On each side of a tracked robot a steel beam, 50 mm high, carries the tops of the shock absorbers. Two of these parts hold it parallel to the hull, with 25 mm between the hull's outer face and the beam. At each, two M10 bolts pass from the hull into the beam, level with each other, 26 mm apart and at the beam's mid-height. In the worst bump one location takes 4.5 kN upward, acting 135 mm out from the hull. A round flange on the hull comes within 30 mm below the bolt line. The place is wet and muddy, and the year's output takes 400.

A spacer sounds trivial, but the load hangs far outboard: 4,500 × 0.135 = 608 N m tries to roll the beam off the hull. The bolts resist it with the spacer's edge as the heel.

Two tubes of 20 mm over the bolts would give a lever of 10 mm, and 30 kN in each bolt. A block as high as the beam, 50 mm, gives 25 mm and brings that down to 12 kN. It also stays at least 5 mm clear of the flange below.

The block is 60 mm long, which leaves 11.5 mm of metal outside each 11 mm clearance hole. It works mainly in compression, so 6061-T6 does the job at a third of steel's weight. The two faces, 25 mm apart, are milled parallel, since they set the beam's line. Water will creep into the joints with the steel, so paint on the block's faces keeps the two metals apart and the aluminium from corroding.

The model, in CadQuery:

```python
"""Beam pad."""

import cadquery as cq

HULL_HALF = 185
GAUGE_HALF = 330
BEAM_U = -80
BEAM_SIZE = (40, 50)
PAD_T = GAUGE_HALF + BEAM_U - BEAM_SIZE[0] - HULL_HALF
BOLT_PAIR = 26
CLEAR = {3: 3.4, 4: 4.5, 5: 5.5, 6: 6.6, 8: 9, 10: 11, 12: 13.5}

result = (
    cq.Workplane("XY")
    .rect(60, BEAM_SIZE[1])
    .extrude(PAD_T)
    .faces(">Z")
    .workplane()
    .rarray(BOLT_PAIR, 1, 2, 1)
    .hole(CLEAR[10])
)
```
